Inside a vacuum robot's dust tub, a nylon mesh of 90 × 36 mm has to keep hair off the pleated filter above it, and this part carries the mesh. Heights count from the tub's ledges, positions from the filter's centre. Two ledges, 1.2 mm wide, lie 10 mm ahead of the centre and run outward from 47 mm on either side; on each, a peg 1.1 mm wide and 4 mm high begins at 53 mm. A third ledge begins 19.5 mm behind the centre. The filter, 90 × 36 mm, has its underside at 1.8 mm and needs holding up. The lid's collar round it, 96.7 × 42.7 mm outside, ends at 3.8 mm. The tub's walls are 61 mm to each side and 24 mm behind. A clogged mesh is pushed upward by 1,300 Pa. The owner lifts the part out to clean it, and we need 100,000 a year.

Three ledges define a plane, so the frame cannot rock. It is an ABS tray with a 1.6 mm floor, which ends 0.2 mm under the filter and holds it up without clamping it.

Four windows of 19 × 29 mm open the floor, and the mesh is glued beneath. Clogged, it pushes with 1,300 Pa × 32 cm² = 4 N, which the floor passes on to the filter after 0.2 mm.

A wall rises to 7.5 mm round the lid's collar with about 0.35 mm of gap. It overlaps the collar by 3.7 mm, so hair has no straight way past the mesh.

Two ears, 9 mm square, reach out over the side ledges. Each has an open slot 1.8 mm wide that drops over the peg and places the frame. Everything draws in one direction, so the mould needs no side action.

The model, in build123d:

```python
"""Filter frame. It lies on the tub's ledges, carries the mesh that keeps hair off the filter, and holds the filter up in the lid.

Here the ledges' tops are at z = 48 and the filter's centre is at x = 0, y = 24; ahead is -y.
"""

from build123d import *

def both(*spots):
    """All spots on the left side, then their twins on the right; a third number is a spot's turn."""
    return [(side * s[0], s[1], *(side * t for t in s[2:])) for side in SIDES for s in spots]


SIDES = (1, -1)
ADD, CUT = Mode.ADD, Mode.SUBTRACT
draft_usual = 1
draft_least = 0.6
rib_root_r = 0.5
rib_t = 1.2
end_play = 0.2
tray_z = 60.8
filter_y = 24
filter_w = 90
filter_l = 36
filter_h = 11
filter_gap = 2
filter_windows = (-31.5, -10.5, 10.5, 31.5)
frame_t = 1.6
frame_h = 7.5
frame_ear_x = 53
frame_ear_y = 14
frame_z = tray_z - filter_h - end_play - frame_t


def drafted(outline, z0, z1, angle=draft_usual):
    """A solid from z0 to z1 that has this outline at z1, and grows toward z0 by the draft."""
    face = outline.face()
    solid = Solid.extrude(face.moved(Pos(0, 0, z1)), (0, 0, z0 - z1))
    if not angle:
        return solid
    sides = [f for f in solid.faces() if abs(f.normal_at().Z) < 0.5]
    return solid.draft(sides, Plane((0, 0, z1), z_dir=(0, 0, z1 - z0)), angle)


def at(spots):
    return Locations(*[Location((s[0], s[1], 0), s[2] if len(s) > 2 else 0) for s in spots])


def oblong(w, l, r=0, x=0, y=0):
    with BuildSketch(mode=Mode.PRIVATE) as outline:
        with Locations((x, y)):
            if 2 * r >= min(w, l):
                SlotOverall(max(w, l), min(w, l), rotation=90 * (l > w))
            else:
                RectangleRounded(w, l, r) if r else Rectangle(w, l)
    return outline.sketch


def pad(spots, z0, z1, w, l, r=0, mode=ADD, angle=draft_least):
    """Pads, ribs or pockets from z0 to z1, w by l at z1."""
    solid = drafted(oblong(w, l, r), z0, z1, angle)
    with at(spots):
        add(solid, mode=mode)


def blend(builder, r, where):
    """Rounds the hollow corners of what is built so far, those whose middle passes the test where."""
    corners, faces = [], {}
    for face in builder.faces():
        for edge in face.edges():
            faces.setdefault(edge, []).append(face)
    for edge, pair in faces.items():
        if len(pair) == 2 and where(middle := edge @ 0.5):
            a, b = [face.normal_at(middle) for face in pair]
            if a.get_angle(b) > 45 and builder.part.is_inside(middle + (a - b).normalized() * 0.1):
                corners.append(edge)
    fillet(corners, r)


def at_height(*levels):
    return lambda point: any(abs(point.Z - z) < 0.01 for z in levels)


def filter_outline(grow):
    return oblong(filter_w + 2 * grow, filter_l + 2 * grow, 2 + grow, 0, filter_y)


top, room = frame_z + frame_t, filter_gap + 1.7
with BuildPart() as frame:
    add(drafted(filter_outline(room + rib_t), frame_z, frame_z + frame_h, draft_least))
    pad(both((frame_ear_x, frame_ear_y)), frame_z, top, 9, 9, 2, angle=0)
    add(drafted(filter_outline(room), frame_z + frame_h, top, draft_least), mode=CUT)
    blend(frame, rib_root_r, lambda p: at_height(top)(p) and abs(p.X) < filter_w / 2 + room + rib_t / 2)
    pad([(x, filter_y) for x in filter_windows], frame_z, top, 19, filter_l - 7, 2, CUT, 0)
    pad(both((frame_ear_x + 2.7, frame_ear_y)), frame_z, top, 6, rib_t + 0.6, 0, CUT, 0)

result = frame.part
```
